- Job: join a rover's side wall to its floor or its cover along one corner of the hull.
- It lies between two cross frames whose faces are 177 mm apart. Datum: midway between them.
- The side wall's M3 x 8 screws come through 2 mm of sheet at -46, 0 and +46 mm.
- The cover's M3 x 8 screws come through 3 mm of sheet and spacer at -69, -23, +23 and +69 mm, on a line 4 mm inside the wall. The floor uses only the outer two.
- Upper and lower corners, left and right, front and rear bay: eight places per rover, 160 pieces a year.
- Load: clamping of a foam seal, and 10 N of equipment on the cover. In the rear bay a cross bar rests on the two lower pieces, 14.5 mm behind the datum, and presses down with up to 90 N on each.
- Outdoor use, some damp inside.

Eight corners need the same two rows of threads, so one symmetrical piece should fit them all. A square bar does that: 8 × 8 mm 6061-T6, sawn to 176.6 mm, which leaves 0.4 mm between the frames.

The holes go right through and are tapped M3, so the bar has no left or right and no top or bottom. Both rows run through the bar's middle, which puts the cover screws 4 mm from the wall as asked. They would meet if they shared a position; as placed, neighbouring holes are 23 mm apart along the bar. Each thread keeps 2.5 mm of metal on either side. The side screws reach 6 mm into the bar and the cover screws 5 mm, more than one and a half diameters. The cross bar's 90 N is a small load for three side screws.

CAD program (OpenSCAD, mm):

```openscad
// Rail.

$fn = 96;

NOSE_Y = -74;
TAIL_Y = 302;
SKIN_T = 2;
FRAME_T = 6;
RAIL = 8;
FRAME_YS = [NOSE_Y + SKIN_T + FRAME_T / 2, (NOSE_Y + TAIL_Y) / 2, TAIL_Y - SKIN_T - FRAME_T / 2];
RAIL_L = FRAME_YS[1] - FRAME_YS[0] - FRAME_T - 0.4;
RAIL_SIDE_YS = [-46, 0, 46];
RAIL_TOP_YS = [-69, -23, 23, 69];
eps = 0.1;

module holes(ys, diameter, turn = [0, 0, 0]) {
    for (y = ys)
        translate([0, y, 0])
            rotate(turn)
                cylinder(d = diameter, h = RAIL + 2 * eps, center = true);
}

difference() {
    cube([RAIL, RAIL_L, RAIL], center = true);
    holes(RAIL_SIDE_YS, 3, [0, 90, 0]);
    holes(RAIL_TOP_YS, 3);
}
```
